Between a robot's tool flange and a long gripper boom, a plate is to carry the boom and its air valve.

Origin on the flange's axis, x toward the gripper:

- Above: a flat rotary union, 150 mm across and 16 mm thick, then the flange. Six M10 threads on a 125 mm circle, the first at 30°; locating pin of 10 mm at (62.5, 0). The union's connection post, 28 mm in diameter, comes down through the plate at (−29, 52).
- Below: two clamp blocks, each 90 × 90 mm, at x = −168 and 185. Each has four M8 through-bolts at ±34 along and ±32 across. The boom's top runs 15 mm under the plate.
- Also below: a valve block, 90 × 40 mm, centred at (175, 68). Its two M5 screws are at (145, 81) and (205, 55).
- Load: up to 1.4 kN on the front clamp and 1.0 kN on the rear one, in opposite directions.
- 400 a year.

All the neighbours bear on two parallel faces, so a flat plate does. I cut it by laser from 6061-T6 and drill it on the mill; a casting would need a pattern and two faces milled.

The outline follows the load: round about the flange's screws, a 100 mm wide tail to the rear clamp, and a wider front, stretched to one side to carry the valve block.

Strength does not set the thickness. At the union's edge the front clamp's 1.4 kN acts on 110 mm, which gives about 12 MPa on some 190 mm of width. The 20 mm come from the screws: the M10 heads are sunk 11 mm and lie flush, with 9 mm left under them. The M5 threads for the valve are 12 mm deep and stay blind.

The pin hole is reamed, but one pin does not set the boom's direction. In their 11 mm holes the M10 screws let the plate turn about it by 0.5 mm at 121 mm, or 4 mm per metre of boom to each side, and the clamps' M8 bolts, in 9 mm holes in plate and clamp alike, add some 5 mm: 1 mm each way at bolts 421 mm apart. A second pin would not cure the clamps, so the boom is lined up at its far end before screws and bolts are tightened, and again whenever they have been loosened. The post has a 30 mm hole, 1 mm clear all round, so it carries nothing.

CAD program (build123d, mm):

```python
"""Adapter plate."""

import math
from collections import namedtuple
from build123d import *

LEAD = 0.8  # lead-in chamfer of seats, spigots and shaft ends


def up(z, x=0, y=0):
    return Plane((x, y, z), (1, 0, 0), (0, 0, 1))


def down(z, x=0, y=0):
    return Plane((x, y, z), (1, 0, 0), (0, 0, -1))


def polar(radius, angle):
    return radius * math.cos(math.radians(angle)), radius * math.sin(math.radians(angle))


def circle_of(count, diameter, start=0):
    return [polar(diameter / 2, start + 360 * k / count) for k in range(count)]


def corners_of(x, y):
    return [(x, y), (-x, y), (-x, -y), (x, -y)]


PITCH = {3: 0.5, 4: 0.7, 5: 0.8, 6: 1, 8: 1.25, 10: 1.5, 12: 1.75, 16: 2, 20: 2.5}
CLEARANCE = {3: 3.4, 4: 4.5, 5: 5.5, 6: 6.6, 8: 9, 10: 11, 12: 13.5, 16: 17.5, 20: 22, 24: 26}  # ISO 273
HEAD = {3: 5.5, 4: 7, 5: 8.5, 6: 10, 8: 13, 10: 16, 12: 18, 16: 24, 20: 30}  # ISO 4762
SUBTRACT = Mode.SUBTRACT
Holes = namedtuple("Holes", "plane spots d depth pitch sink through reamed", defaults=(0, None, False, False))


def tapped(plane, spots, size, depth, pitch=0, through=False):
    return Holes(plane, spots, size, depth, pitch or PITCH[size], through=through)


def clear(plane, spots, size, depth, sink=0):
    return Holes(plane, spots, CLEARANCE[size], depth, sink=(HEAD[size] + 1, sink) if sink else None, through=True)


def outline(corners, plane=Plane.XY):
    """A face through corners (x, y) or (x, y, radius)."""
    points, ends, edges = [Vector(*c[:2]) for c in corners], [], []
    for k, (corner, here) in enumerate(zip(corners, points)):
        radius = corner[2] if len(corner) > 2 else 0
        before, after = (points[k - 1] - here).normalized(), (points[(k + 1) % len(points)] - here).normalized()
        half = math.radians(before.get_angle(after)) / 2
        reach, rise = radius / math.tan(half), radius / math.sin(half) - radius
        ends.append((here + before * reach, here + (before + after).normalized() * rise, here + after * reach) if radius else (here,))
    for arc, following in zip(ends, ends[1:] + ends[:1]):
        if len(arc) == 3:
            edges.append(Edge.make_three_point_arc(*arc))
        if (following[0] - arc[-1]).length > 1e-4:
            edges.append(Edge.make_line(arc[-1], following[0]))
    return plane.location * Face(Wire(edges))


def oblong(width, length, radius=0, x=0, y=0):
    return [(x + u, y + v, radius) for u, v in corners_of(width / 2, length / 2)]


def slab(corners, plane, height, mode=Mode.ADD, draft=0, edge=0):
    """An outline extruded from a plane, with draft and a radius round its far face."""
    face = outline(corners, plane)
    face = face if face.normal_at().dot(plane.z_dir) > 0 else -face
    solid = Solid.extrude_taper(face, plane.z_dir * height, draft) if draft else Solid.extrude(face, plane.z_dir * height)
    if edge:
        solid = solid.fillet(edge, solid.faces().sort_by(Axis(plane.origin, plane.z_dir))[-1].edges())
    return add(solid, mode=mode)


def spun(corners, plane=Plane.XY, mode=Mode.ADD):
    """A (radius, height) outline revolved about the plane's normal."""
    return revolve(outline(corners, Plane(plane.origin, plane.x_dir, -plane.y_dir)), Axis(plane.origin, plane.z_dir), mode=mode)


def boss(plane, diameter, height, mode=Mode.ADD, draft=0, edge=0, bore=0):
    top = diameter / 2 - height * math.tan(math.radians(draft))
    return spun([(bore / 2, 0), (diameter / 2, 0), (top, height, edge), (bore / 2, height)], plane, mode)


def drill(*groups):
    """Cuts groups of holes. A thread is drawn at its major diameter, over three pitches of core hole."""
    tools = []
    for h in groups:
        radius, core = h.d / 2, round(h.d - h.pitch + 0.01, 1) / 2
        mouth = [(h.sink[0] / 2, 0), (h.sink[0] / 2, -h.sink[1]), (radius, -h.sink[1])] if h.sink else [(radius, 0)]
        floor = h.depth + 3 * h.pitch
        tip = [(0, -h.depth)] if h.through else [(core, -h.depth), (core, -floor)] * bool(h.pitch) + [(0, -floor - 0.6 * core)]
        tool = Solid.revolve(outline([(0, 0), *mouth, (radius, -h.depth), *tip], Plane.XZ), 360, Axis.Z)
        tools += [h.plane.location * Pos(*spot) * tool for spot in h.spots]
    if tools:
        add(tools, mode=SUBTRACT)


def machine(*cuts):
    for c in cuts:
        if c.fit:
            spun([(0, 0), (c.radius, 0), (c.radius, c.height - LEAD), (c.radius + LEAD, c.height), (0, c.height)], c.plane, SUBTRACT)
        elif c.width == c.length == 2 * c.radius:
            boss(c.plane, c.width, c.height, SUBTRACT)
        else:
            slab(oblong(c.width, c.length, c.radius), c.plane, c.height, SUBTRACT)


TOOL_SPOTS = circle_of(6, 125, 30)
TOOL_PIN = [(62.5, 0)]
ADAPTER_THICK = 20
UNION_POST = 28
POST_SPOT = (-29, 52)
BOOM = 50
BOOM_CLAMPS = (-168, 185)
Clamp = namedtuple("Clamp", "bore width height length spots screw")
BOOM_CLAMP = Clamp(BOOM, 90, 40, 90, corners_of(34, 32), 8)
ADAPTER = [(232, 92, 6), (-48, 114, 100), (-112, 50, 20), (-215, 50, 6), (-215, -50, 6), (-112, -50, 20), (0, -160, 108), (112, -50, 20), (232, -50, 6)]
VALVE_SPOT, VALVE_SPOTS = (175, 68), [(30, 13), (-30, -13)]
ADAPTER_HOLES = {
    "valve": tapped(down(0, *VALVE_SPOT), VALVE_SPOTS, 5, 12),
    "flange": clear(down(0), TOOL_SPOTS, 10, ADAPTER_THICK, 11),
    "pin": Holes(up(ADAPTER_THICK), TOOL_PIN, 10, ADAPTER_THICK, through=True, reamed=True),
    "clamp": clear(up(ADAPTER_THICK), [(place + x, y) for place in BOOM_CLAMPS for x, y in BOOM_CLAMP.spots], 8, ADAPTER_THICK),
    "post": Holes(up(ADAPTER_THICK), [POST_SPOT], UNION_POST + 2, ADAPTER_THICK, through=True),
}
corners = ADAPTER
thick = ADAPTER_THICK
holes = ADAPTER_HOLES.values()
cuts = ()
plane = Plane.XY
edge = 0

with BuildPart() as piece:
    slab(corners, plane, thick, edge=edge)
    machine(*cuts)
    drill(*holes)

result = piece.part
```
